Background: a fitter steers a hanging glass lifter with two hands. This is the grip for his second hand. The datum is the middle of the clamp that holds it, x along the clamp's bore.
- The clamp has a 25.1 mm bore and is 40 mm long.
- A rubber grip for 25 mm tube, 110 mm long, is pushed on the free end.
- A release button faces the hand at x = 43, 25 mm to the side and 31 mm above the bore's axis. The thumb should reach it from the grip.
- The hand pulls or pushes with up to 300 N in any direction.
- The lifter hangs from a hoist with little mass to spare.
- It is handled all day with damp gloves.
- Yearly need: 100.

Clamp and grip both want a 25 mm tube, so the handle is a single length of it with one bend. Mass matters, so I take a 1.5 mm wall. With 300 N at the far end, 174 mm from the clamp's edge, the moment is 52 Nm. The tube's section modulus of 614 mm³ turns that into 85 MPa, against 355 for S355.

The tube starts 2 mm behind the clamp and runs straight through it. At x = 52 it bends up by about 15 degrees and ends at x = 190, 36 mm higher. This brings the hand up towards the button's height. After the bend about 136 mm stay straight, enough for the 110 mm grip.

The bend has a 50 mm radius, twice the tube's diameter, and is made over a mandrel so that the thin wall doesn't flatten. Chrome plating stands up to damp gloves.

The part in build123d (millimetres):

```python
"""Rear handle."""

import math
from build123d import *

TUBE_D = 25
HANDLE_BEND = 50
LIGHT_WALL = 1.5
REAR_PATH = [(-22, 0, 0), (52, 0, 0), (190, 0, 36)]


def corner(before, at, after, r):
    """Start, middle and end of the arc that rounds a corner."""
    a, b = (before - at).normalized(), (after - at).normalized()
    half = math.acos(a.dot(b)) / 2
    return [at + a * (r / math.tan(half)), at + (a + b).normalized() * (r / math.sin(half) - r), at + b * (r / math.tan(half))] if r > 0 else [at]


def chained(runs):
    """Straights between the given points and arcs, as one wire."""
    edges = []
    for run, following in zip(runs, runs[1:]):
        edges += [Edge.make_three_point_arc(*run)] if len(run) == 3 else []
        edges += [Edge.make_line(run[-1], following[0])] if (run[-1] - following[0]).length > 1e-6 else []
    return Wire(edges)


def centre_line(points, r):
    points = [Vector(p) for p in points]
    return chained([points[:1], *(corner(*three, r) for three in zip(points, points[1:], points[2:])), points[-1:]])


path = REAR_PATH
r = HANDLE_BEND
d = TUBE_D
wall = LIGHT_WALL

line = centre_line(path, r)
with BuildPart() as tube:
    with BuildSketch(Plane(line @ 0, z_dir=line % 0)):
        Circle(d / 2)
        Circle(d / 2 - wall, mode=Mode.SUBTRACT)
    sweep(path=line)

result = tube.part
```
